This wall parts a driverless stacker's mast from its drive bay and ties the welded frame together. Sizes: (y from centreline, z from floor), mm.

It lies against:
- two mast uprights, y = ±311 to ±356, from z = 90 up
- the base beam's front, flush with them, z = 20 to 90
- side plates at y = ±387.3, lower edge z = 103

The deck meets its front at z = 250 to 269 and joins the side plates; two lift cylinders, 28 mm ahead at y = ±275, push it down with 16.8 kN each. A mast part starts at z = 1170.

It carries:
- electronics, M6: (±232, 1143), (±232, 860), (−232, 687), (60, 687)
- fan, M6: (−318, 890), (−318, 980)
- cable clamp, M8: (−187, 662), (−83, 662)
- horn, M8: (60, 570)
- battery stay, M8: (178, 791), (222, 791)
- cable glands, M20 × 1.5: (120, 130), (−192, 130)

400 a year.

One flat plate can do all of this: close the bay, join both uprights and both side plates, and hold the equipment. It is laser-cut from S235 and welded in.

The threads set the thickness. At 7.94 mm an M8 screw has almost its full diameter of thread and a gland has five turns, so no nuts are needed on the mast side, where nobody can reach them once the mast is in. Strength isn't the limit: the cylinders' 33.6 kN over a section 775 mm wide is under 6 MPa. Their lever of 32 mm to the plate's middle, split above and below the deck, adds about 66 MPa, less what the side plates take.

The plate fills the 774.6 mm between the side plates and ends at z = 1165, 5 mm under the mast part. Its outer lower corners stop at 103, level with the side plates. Between them a tongue 460 mm wide runs down to z = 70 and laps the base beam by 20 mm, for a seam along its lower edge.

CAD program (build123d, mm):

```python
"""Bulkhead, drawn lying flat: X is y from the centreline, Y is z from the floor, and +Z points from the mast into the drive bay."""

from build123d import *

SIDES = (-1, 1)
T8 = 7.94
T13 = 12.7
T19 = 19.05
GLAND = 20  # cable glands M20 x 1.5
HALF_WIDTH = 400
GROUND_GAP = 20
SKIRT_Z = 103
FLANK_Y = HALF_WIDTH - T13
BEAM_H = 69.85
BEAM_TOP = GROUND_GAP + BEAM_H
BULKHEAD_TOP = 1165
BULKHEAD_LAP = (230, BEAM_TOP - 20)
DECK_Z = 250
DECK_TOP = DECK_Z + T19
LOOP_AT = (-135, 662)
LOOP_POST_PITCH = 104
BATTERY = (236, 200, 480)
STAY_Y = 200
STAY_H = 42
STAY_PITCH = 44
RACK_SCREWS = [(-232, 1143), (232, 1143), (-232, 860), (232, 860), (-232, 687), (60, 687)]
HORN_AT = (60, 570)
FAN_AT = (165, 935)
FAN_SCREW_Y = 318
WAY_Y = (120, -192)
WAY_Z = 130


def circles(points, d):
    """Holes in the open sketch."""
    with Locations(*points):
        Circle(d / 2, mode=Mode.SUBTRACT)


def outline(*corners):
    """A closed outline as a sketch of its own; a corner (x, y, r) is rounded."""
    with BuildSketch() as sketch:
        with BuildLine():
            Polyline(*[c[:2] for c in corners], close=True)
        make_face()
        for x, y, r in (c for c in corners if len(c) > 2):
            fillet(sketch.vertices().sort_by_distance((x, y, 0))[0], r)
    return sketch.sketch


def both_ways(half):
    """The corners of a symmetric outline, from those at +x."""
    return [*half, *[(-c[0], *c[1:]) for c in half[::-1]]]


plan = outline(*both_ways([(*BULKHEAD_LAP, 8), (BULKHEAD_LAP[0], SKIRT_Z, 8), (FLANK_Y, SKIRT_Z), (FLANK_Y, BULKHEAD_TOP)]))
with BuildPart() as part:
    with BuildSketch():
        add(plan)
        circles(RACK_SCREWS + [(-FAN_SCREW_Y, FAN_AT[1] + s * 45) for s in SIDES], 6)
        circles([(LOOP_AT[0] + s * LOOP_POST_PITCH / 2, LOOP_AT[1]) for s in SIDES], 8)
        circles([HORN_AT, *[(STAY_Y + s * STAY_PITCH / 2, DECK_TOP + BATTERY[2] + STAY_H) for s in SIDES]], 8)
        circles([(y, WAY_Z) for y in WAY_Y], GLAND)
    extrude(amount=T8)

result = part.part
```
